- Holds an air preparation unit upright beside a cabinet, on a cart's tray.
- Datum: midway between two M6 screw holes in the tray, on its top. X points out of the cart, Y along its side, Z up.
- Tray holes: Y ±15.
- Unit: 1.1 kg, flat back at X -23, two M5 threads at Y -85 and 33, Z 169. It reaches from Y -133 to 71 and up to Z 230, and its filter bowl hangs down to Z 42 at Y -73.
- The cabinet's wall stands at X -53.
- Two hoses (6 and 4 mm) and a 4 mm cable leave the unit's back near Y 57, Z 164, toward the cabinet.
- Load: a hand's push of 100 N on the unit, in any direction.
- Metal dust. 50 a year.

One bent sheet does the job: an upright behind the unit and a foot under it. It is laser-cut from 6 mm S235, bent once and coated.

The foot turns outward, where the M6 screws can be reached, and is 60 mm wide, clear of the filter bowl. The upright grows from that width to 200 mm behind the unit, to carry both M5 screws, which stand 118 mm apart and well off to one side.

The foot is the weakest place, across its two 6.6 mm holes. An outward push of 100 N at the unit's top, 227 mm above the middle of the foot's thickness, gives 100 × 227/((60 - 2 × 6.6) × 6²/6) = 81 MPa, safe for S235. The narrow part just above the bend gets 100 × 218/(60 × 6²/6) = 61 MPa.

A 20 mm hole lets both hoses and the cable through together. The 24 mm between upright and cabinet leave room for the M5 heads; the unit is screwed on before the bracket goes in.

The part in CadQuery (millimetres):

```python
"""Air bracket, drawn from the cart's origin: the brief's datum lies at X 248, Y 55, Z 86."""

import cadquery as cq

CLEARANCE = {2.5: 2.9, 3: 3.4, 4: 4.5, 5: 5.5, 6: 6.6, 8: 9, 10: 11, 12: 13.5}
TRAY_Z = 86
AIR_X, AIR_T, AIR_FOOT, AIR_SCREWS, AIR_FEET, AIR_OUTLET = 219, 6, (29, 44), ((-30, 255), (88, 255)), (40, 70), (112, 250)

AIR_FIXINGS = [(AIR_X + AIR_FOOT[0], y) for y in AIR_FEET]
AIR_OUTLINE = ((AIR_FEET[0] - 15, TRAY_Z + 2 * AIR_T), (AIR_FEET[1] + 15, TRAY_Z + 2 * AIR_T), (AIR_FEET[1] + 15, 110), (130, 168), (130, 334), (-70, 334), (-70, 230), (AIR_FEET[0] - 15, 125))

t = AIR_T
face = (
    cq.Workplane("YZ", origin=(AIR_X, 0, 0))
    .polyline(AIR_OUTLINE)
    .close()
    .extrude(t)
    .edges("|X")
    .filter(lambda e: e.Center().z > 150)
    .fillet(16)
)

foot = (
    cq.Workplane("XZ", origin=(0, sum(AIR_FEET) / 2, 0))
    .moveTo(AIR_X, TRAY_Z + 3 * t)
    .lineTo(AIR_X, TRAY_Z + 2 * t)
    .tangentArcPoint((AIR_X + 2 * t, TRAY_Z), relative=False)
    .lineTo(AIR_X + AIR_FOOT[1], TRAY_Z)
    .lineTo(AIR_X + AIR_FOOT[1], TRAY_Z + t)
    .lineTo(AIR_X + 2 * t, TRAY_Z + t)
    .tangentArcPoint((AIR_X + t, TRAY_Z + 2 * t), relative=False)
    .lineTo(AIR_X + t, TRAY_Z + 3 * t)
    .close()
    .extrude((AIR_FEET[1] - AIR_FEET[0]) / 2 + 15, both=True)
)

back = cq.Workplane("YZ", origin=(AIR_X, 0, 0))
screws = back.pushPoints(AIR_SCREWS).circle(CLEARANCE[5] / 2).extrude(t)
outlet = back.pushPoints([AIR_OUTLET]).circle(20 / 2).extrude(t)
fixings = (
    cq.Workplane("XY", origin=(0, 0, TRAY_Z))
    .pushPoints(AIR_FIXINGS)
    .circle(CLEARANCE[6] / 2)
    .extrude(t)
)

result = face.union(foot).cut(screws).cut(outlet).cut(fixings)
```
